In a pull cylinder that balances a robot arm, this tube holds the oil. The safety valve opens at 330 bar. Measure from the cap end: a cap with a 99.7 mm nose, 5 mm long, is welded on there, and a 100 mm piston works between 11 and 657 mm. A gland round the 50 mm rod closes the far end at 730 mm with an M108 × 2 thread over the last 28 mm, and its O-ring, 103.4 mm across when free, seals at 688 mm in a 102 mm bore. The piston's seal, 101.6 mm when free, goes in from that end. An oil block, hollowed to a 60 mm radius, is welded to one side of the tube from 637 to 697 mm, where it covers 96° of the girth, and feeds it at 667 mm. On the same side a 15 mm cradle plate is welded on from 185 to 200 mm. Ten cylinders a year.

Cap, oil block and cradle are welded on, so the steel must weld well: S355 cylinder tube, 120 mm outside. At 33 MPa the hoop stress is 33 × (60² + 51²) / (60² − 51²) = 205 MPa in the 102 mm mouth and 183 in the main bore. Lengthwise, the gland's 205 kN meets its smallest section at the thread, with 95 MPa.

The cap's weld must carry the rod's pull, 33 × π / 4 × (100² − 50²) = 194 kN. Laid over a mere 0.5 mm chamfer, a weld won't reach through the 10 mm wall. So this end has a 45° bevel 8 mm deep, which leaves 2 mm for the land and the bore's 0.5 mm lead-in. A weld that fills it bears 194,000 / (π × 112 × 8) = 69 MPa.

The bore is stepped for the seals' sake. It runs at 100 mm to 656 mm, where the piston's travel ends, then widens to 102 mm as far as the thread. The O-ring clears the thread's crests, and the piston's seal clears the edge of the 9 mm oil hole, which lies in the wider part under the block. Each seal then enters its bore by a 15° cone that squeezes it gently.

The tube is bevelled and its oil hole drilled, but its bore stays plain until all is welded. Welding pulls it out of round, and the block's end weld, at 697 mm, lies between the O-ring's seat and the thread. So the main bore is honed afterwards, and then the 102 mm mouth, both cones and the thread are turned true to it.

The model, in build123d:

```python
"""Barrel. Its cap end, from which the brief measures, lies at z = 115; z runs toward the gland."""

import math
from typing import NamedTuple
from build123d import *

LEAD_IN = 0.5


def facing(way, level, u=0, v=0):
    """The plane that looks along way at that level; u and v are its origin's other two coordinates, in the order x, y, z."""
    sign = 1 if way[0] == "+" else -1
    origin, x_dir, z_dir = {"X": ((level, u, v), (0, 1, 0), (sign, 0, 0)), "Y": ((u, level, v), (1, 0, 0), (0, sign, 0)), "Z": ((u, v, level), (1, 0, 0), (0, 0, sign))}[way[1]]
    return Plane(origin, x_dir, z_dir)


class Turned(NamedTuple):
    """A turned shape along z, from start: steps (diameter, up to z) outside and inside, grooves (root diameter, z, width),
    and cones (bore, mouth diameter, length) that lead a seal into a bore from its far end."""
    start: float
    outside: tuple
    inside: tuple = ()
    chamfer: float = LEAD_IN
    grooves: tuple = ()
    cones: tuple = ()


BARREL_D = 120
BARREL_BORE = 100
BARREL_START = 115
BARREL_END = 845
WELD_BEVEL = 8  # depth of the 45 degree bevel that the cap's weld fills
GLAND_THREAD = 108
MOUTH_BORE = BARREL_BORE + 2
MOUTH_Z = BARREL_END - 70
THREAD_Z = BARREL_END - 28
SEAL_CONES = ((BARREL_BORE, MOUTH_BORE, 3.7), (MOUTH_BORE, MOUTH_BORE + 3, 5.6))
BARREL = Turned(BARREL_START, ((BARREL_D, BARREL_END),), ((BARREL_BORE, MOUTH_Z), (MOUTH_BORE, THREAD_Z), (GLAND_THREAD, BARREL_END)), cones=SEAL_CONES)
MANIFOLD_X = 752
MANIFOLD_T = 60
OIL_WAY_D = 9


def outline(points, plane=Plane.XY):
    """A face through corners (x, y) or (x, y, radius)."""
    with BuildSketch(mode=Mode.PRIVATE) as sketch:
        area = sum(a[0] * b[1] - b[0] * a[1] for a, b in zip(points, [*points[1:], points[0]]))
        Polygon(*(p[:2] for p in (points if area > 0 else points[::-1])), align=None)
        for x, y, radius in (p for p in points if len(p) > 2):
            fillet(sketch.vertices().sort_by_distance((x, y, 0))[0], radius)
    return plane * sketch.sketch.face()


def boss(d, z0, z1, plane=Plane.XY, points=((0, 0),), mode=Mode.ADD):
    add([plane * Solid.make_cylinder(d / 2, abs(z1 - z0), Plane((x, y, min(z0, z1)))) for x, y in points], mode=mode)


def bore(d, z0, z1, plane=Plane.XY, points=((0, 0),)):
    boss(d, z0, z1, plane, points, Mode.SUBTRACT)


def spin(profile, plane=Plane.XY, mode=Mode.ADD):
    """Revolves corners (radius, z[, fillet]) about the z of plane."""
    revolve(outline(profile, Plane(plane.origin, plane.x_dir, -plane.y_dir)), Axis(plane.origin, plane.z_dir), mode=mode)


def chain_of(start, steps, chamfer, way=1, cones=()):
    """Corners (radius, z) along stepped diameters, with a chamfer or a cone on each outer edge; way is -1 in a bore."""
    corners, radii = [], [-way * math.inf, *(d / 2 for d, _ in steps), -way * math.inf]
    for k, (z0, z1) in enumerate(zip([start, *(z for _, z in steps)], (z for _, z in steps))):
        before, r, after = radii[k:k + 3]
        corners += [(r - way * chamfer, z0), (r, z0 + chamfer)] if way * (r - before) > chamfer else [(r, z0)]
        mouth, length = next(((mouth_d / 2, length) for d, mouth_d, length in cones if d == 2 * r), (r - way * chamfer, chamfer))
        corners += [(r, z1 - length), (mouth, z1)] if way * (r - after) > chamfer else [(r, z1)]
    return list(dict.fromkeys(corners))


def turn(shape, plane=Plane.XY):
    inside = chain_of(shape.start, shape.inside, shape.chamfer, -1, shape.cones) or [(0, shape.start), (0, shape.outside[-1][1])]
    spin([*chain_of(shape.start, shape.outside, shape.chamfer), *inside[::-1]], plane)
    for root_d, z, width in shape.grooves:
        rim = max(root_d / 2 + 4, next(d for d, end in shape.outside if end > z) / 2 + 1)
        spin([(root_d / 2, z - width / 2), (rim, z - width / 2), (rim, z + width / 2), (root_d / 2, z + width / 2)], plane, Mode.SUBTRACT)


OIL_PORT_Z = MANIFOLD_X + MANIFOLD_T / 2

with BuildPart() as barrel:
    turn(BARREL)
    # the weld bevel at the cap end; its corners lie 1 outside the tube
    spin([(BARREL_D / 2 - WELD_BEVEL - 1, BARREL_START - 1), (BARREL_D / 2 + 1, BARREL_START - 1), (BARREL_D / 2 + 1, BARREL_START + WELD_BEVEL + 1)], mode=Mode.SUBTRACT)
    bore(OIL_WAY_D, 0, BARREL_D, facing("+Y", 0, 0, OIL_PORT_Z))

result = barrel.part
```
